This is the outer half of a small servo arm's upper link. It straddles the elbow and bolts to the inner half. Put zero on the elbow axis, with x toward the inner half.

- Servo side: a 25 mm disc horn bears at y = +31.5, with screw holes on a 16.6 mm circle and a central screw.
- Far side: 24 mm friction discs bear at y = −31.5, on a 5.9 mm bush. The bush leaves 2.2 mm for your piece and a wave washer that wants 0.7.
- Inner half: a flat face at x = 73, 44 mm wide, with M3 holes at y = ±12 and an 8 mm hole between them.

The servo and its bracket sweep a 56 mm radius about the axis, over the whole width between horn and discs. The servo stalls at 1.3 N m, and the bolted face sees up to 1.9 N m. Dry indoor use, wiped clean. Ten a year.

Two cheeks and a web in one strip hold horn and far pivot in line, and ten a year suit laser cutting and a brake. The bush sets the thickness: 2.2 less 0.7 leaves 1.5 mm, so I take 1.52 mm 5052 sheet, which bends at a 1.6 mm inside radius.

The cheeks run straight to x = 62.5, past the 56 mm sweep. Then they turn in at 45° to a flat web, 44 mm wide, that matches the inner half. That makes four 45° bends.

The strip is 24 mm wide, as wide as the friction discs, with round ends. If one cheek took all 1.9 N m, its section of 1.52 × 24² / 6 = 146 mm³ would see 13 MPa. The web is the weak spot, since there the same moment twists the strip: 3 × 1900 / (24 × 1.52²) = 103 MPa in shear. Sheet of temper H32 yields in shear at about 110 MPa, so the web holds, but with little to spare, and softer sheet won't do.

The horn cheek has an 8 mm centre hole for the central screw and four 2.4 mm holes. The far cheek has a 6.1 mm hole, which turns freely on the bush.

The part in FreeCAD (millimetres):

```python
"""Upper fork."""

import math

import FreeCAD as App
import Part
from FreeCAD import Vector

CLEAR = {2: 2.4, 3: 3.4, 4: 4.5, 5: 5.5}
SHEET, BEND_R = 1.52, 1.6
UPPER_ARM = 146
HORN_PCD = 16.6
PIVOT_D = 6
ELBOW_FORK = 63  # fork's inner width
FORK_W = 24
FORK_WEB = 45
FORK_SCREWS = (-12, 12)


def drill(d, depth, p, way):
    """A drill that enters the face at p, which looks along way."""
    return Part.makeCylinder(d / 2, depth, p, way * -1)


def bent_line(points, radius):
    """The edges of a polyline with rounded corners."""
    edges = []
    start = points[0]
    for a, p, b in zip(points, points[1:], points[2:]):
        u = (a - p).normalize()
        v = (b - p).normalize()
        half = u.getAngle(v) / 2
        reach = radius / math.tan(half)
        middle = p + (u + v).normalize() * (radius / math.sin(half) - radius)
        edges.append(Part.LineSegment(start, p + u * reach).toShape())
        edges.append(Part.Arc(p + u * reach, middle, p + v * reach).toShape())
        start = p + v * reach
    edges.append(Part.LineSegment(start, points[-1]).toShape())
    return edges


def strip(inner, z, thick=SHEET, radius=BEND_R):
    """The section of a bent strip; inner is the line of its inside face, which turns left at each bend."""
    points = [Vector(x, y, z) for x, y in inner]
    out = [(b - a).normalize().cross(Vector(0, 0, 1)) for a, b in zip(points, points[1:])]
    shift = [out[0], *((m + n) * (1 / (1 + m.dot(n))) for m, n in zip(out, out[1:])), out[-1]]
    outer = [p + s * thick for p, s in zip(points, shift)]
    edges = bent_line(points, radius)
    edges.append(Part.LineSegment(points[-1], outer[-1]).toShape())
    edges += bent_line(outer[::-1], radius + thick)
    edges.append(Part.LineSegment(outer[0], points[0]).toShape())
    return Part.Face(Part.Wire(edges))


def hub_pattern(y, centre=8):
    depth = 2 * SHEET + 1
    way = Vector(0, 1, 0)
    holes = [Part.makeCylinder(centre / 2, depth, Vector(0, y - depth / 2, 0), way)]
    for i in range(4):
        a = math.radians(90 * i)
        p = Vector(HORN_PCD / 2 * math.cos(a), y - depth / 2, HORN_PCD / 2 * math.sin(a))
        holes.append(Part.makeCylinder(CLEAR[2] / 2, depth, p, way))
    return holes


def fork_line(inside, eye):
    """The inside of a fork, as (x, y): its pivot is the origin and its web lies toward +x."""
    half = inside / 2
    web = UPPER_ARM / 2 - SHEET
    knee = web - half + FORK_WEB / 2
    return [(-eye / 2, -half), (knee, -half), (web, -FORK_WEB / 2), (web, FORK_WEB / 2), (knee, half), (-eye / 2, half)]


def fork_outline(inside, width):
    """The fork seen from the side, with its round eye, as a solid across both cheeks."""
    r = width / 2
    y = -inside
    low, high = Vector(0, y, -r), Vector(0, y, r)
    far_low, far_high = Vector(UPPER_ARM, y, -r), Vector(UPPER_ARM, y, r)
    wire = Part.Wire([
        Part.Arc(low, Vector(-r, y, 0), high).toShape(),
        Part.LineSegment(high, far_high).toShape(),
        Part.LineSegment(far_high, far_low).toShape(),
        Part.LineSegment(far_low, low).toShape(),
    ])
    return Part.Face(wire).extrude(Vector(0, 2 * inside, 0))


def fork(inside, width, far_hole):
    section = strip(fork_line(inside, width + 2), -(width / 2 + 1))
    piece = section.extrude(Vector(0, 0, width + 2))
    piece = piece.common(fork_outline(inside, width))
    holes = hub_pattern(inside / 2)
    holes.append(drill(far_hole, SHEET, Vector(0, -inside / 2, 0), Vector(0, 1, 0)))
    return piece.cut(holes)


piece = fork(ELBOW_FORK, FORK_W, PIVOT_D + 0.1)
holes = [drill(CLEAR[3], SHEET, Vector(UPPER_ARM / 2, y, 0), Vector(1, 0, 0)) for y in FORK_SCREWS]
holes.append(drill(8, SHEET, Vector(UPPER_ARM / 2, 0, 0), Vector(1, 0, 0)))

result = piece.cut(holes).removeSplitter()
Part.show(result)
```
